- Four of these run front to back in the base frame of an engraving machine, two at the top and two at the bottom.
- Each fits between two cross rails, 40 mm square, whose facing sides are 737 apart. Datum: the front one's face.
- Bearers, also 40 square, meet the inner side: centres at 138.5 and 658.5 on the upper pair, 128.5 and 608.5 on the lower.
- Sheet skins lie on the outer side, flush with the cross rails' ends.
- Upper pair: each bearer end presses down with up to 0.8 kN, from the machine above and its work.
- Lower pair: a corner post brings up to 1.5 kN, 28.5 outside the edge of the foot below.
- Indoors, with splashes of water.
- Yearly need: 800.

The cross rails and bearers that meet this rail are 40 mm square, so a 40 x 40 tube gives flush faces for the skins and plain butt joints. It is S235, sawn square to 737 with no mitres or holes, and one length serves all four places.

The upper rail decides the wall. With 0.8 kN at both bearers the front reaction is 0.735 kN, and bending peaks at the front bearer: 735 × 138.5 = 102 N·m. A 2 mm wall has a section modulus of roughly 3,450 mm³ with its rounded corners, so the stress is about 30 MPa. The lower rail sees less at the foot's edge, 1,500 × 28.5 = 43 N·m.

That leaves ample strength for rough handling in a van, and 2 mm is a comfortable wall to weld to the thinner skins.

The model, in FreeCAD:

```python
"""Side rail."""

import FreeCAD as App
import Part
from FreeCAD import Vector

SKIN = 1.5  # sheet of the cabinet's skins
CAB_D = 820
TUBE, TUBE_WALL, TUBE_R = 40, 2, 4  # the frame under the skins
FRAME_D = CAB_D - 2 * SKIN


def rounded_bar(length, w, h, r):
    """A solid bar along z, about its middle, with its long edges rounded."""
    bar = Part.makeBox(w, h, length, Vector(-w / 2, -h / 2, -length / 2))
    long_edges = [e for e in bar.Edges if abs(e.CenterOfMass.z) < 1e-6]
    return bar.makeFillet(r, long_edges)


def tube(length, w=TUBE, h=TUBE, wall=TUBE_WALL, r=TUBE_R):
    """A sawn hollow section along z, about its middle."""
    outer = rounded_bar(length, w, h, r)
    inner = rounded_bar(length, w - 2 * wall, h - 2 * wall, r - wall)
    return outer.cut(inner)


SIDE_RAIL_L = FRAME_D - 2 * TUBE


def make_side_rail():
    return tube(SIDE_RAIL_L)


result = make_side_rail()
Part.show(result)
```
